Six motor leads, bundled in two glass sleeves 9 mm across, rise from the winding through a window in the iron frame, and they must never rest on its bored and cast edges. The window measures 26 mm along the motor and 64 mm across, with 10 mm corner radii, in a barrel wall 6 mm thick between radii of 131 and 137 mm. Outside the barrel, a wall rises about 1.5 mm from the window's front edge; inside, the sleeves lie out to a radius of 126 mm. The edge protection goes in from outside after the stator is in place, has to stay there unaided, and lives beside a winding at about 120 °C. Yearly quantity: 6,000.

Silicone suits both demands: it stands the heat beside the winding, and it is soft enough to be pressed through the window and spring out behind it. The grommet is compression moulded, and its lower lip strips out of the mould for the same reason.

A groove 6 mm wide takes the frame's wall, with a 2 mm lip above and below. Groove and lips follow the barrel's curve, so they lie against it along the full 64 mm. A flat grommet would gape.

The lips reach 1.5 mm past the window's edge. That is all the room in front of the outer wall, and it keeps the lower lip small enough to fold through. Inside, this lip ends at a radius of 129 mm, 3 mm clear of the sleeves.

The lining of the window is 2 mm thick and leaves an opening of 60 x 22 mm, ample for two sleeves of 9. Its rims are rounded to 1.5 mm, because the leads are drawn over them.

CAD program (CadQuery, mm):

```python
"""Lead grommet. It covers the bored and cast edges of the frame's window; its lips follow the barrel."""

import cadquery as cq

FRAME_R = 137
REGISTER_R = 131
NECK_L = 120
NECK_TOP = 167
LEAD_WINDOW = (64, 26)
LEAD_WINDOW_R = 10
GROMMET_WALL, GROMMET_LIP = 2, 1.5


def lead_window(offset):
    """The outline of the frame's window, grown by offset, as a prism that rises from the axis."""
    return (
        cq.Workplane("XZ")
        .rect(*[size + 2 * offset for size in LEAD_WINDOW])
        .extrude(-NECK_TOP)
        .edges("|Y")
        .fillet(LEAD_WINDOW_R + offset)
    )


# groove for the frame's wall
groove = (
    cq.Workplane("XY")
    .circle(FRAME_R)
    .circle(REGISTER_R)
    .extrude(NECK_L / 2, both=True)
    .cut(lead_window(0))
)

# the rims of the opening lie within the frame's window
rim_x, rim_z = [size / 2 for size in LEAD_WINDOW]

result = (
    cq.Workplane("XY")
    .circle(FRAME_R + GROMMET_WALL)
    .circle(REGISTER_R - GROMMET_WALL)
    .extrude(NECK_L / 2, both=True)
    .intersect(lead_window(GROMMET_LIP))
    .cut(lead_window(-GROMMET_WALL))
    .edges("not |Y")
    .edges(cq.selectors.BoxSelector((-rim_x, 0, -rim_z), (rim_x, NECK_TOP, rim_z), boundingbox=True))
    .fillet(GROMMET_LIP)
    .cut(groove)
)
```
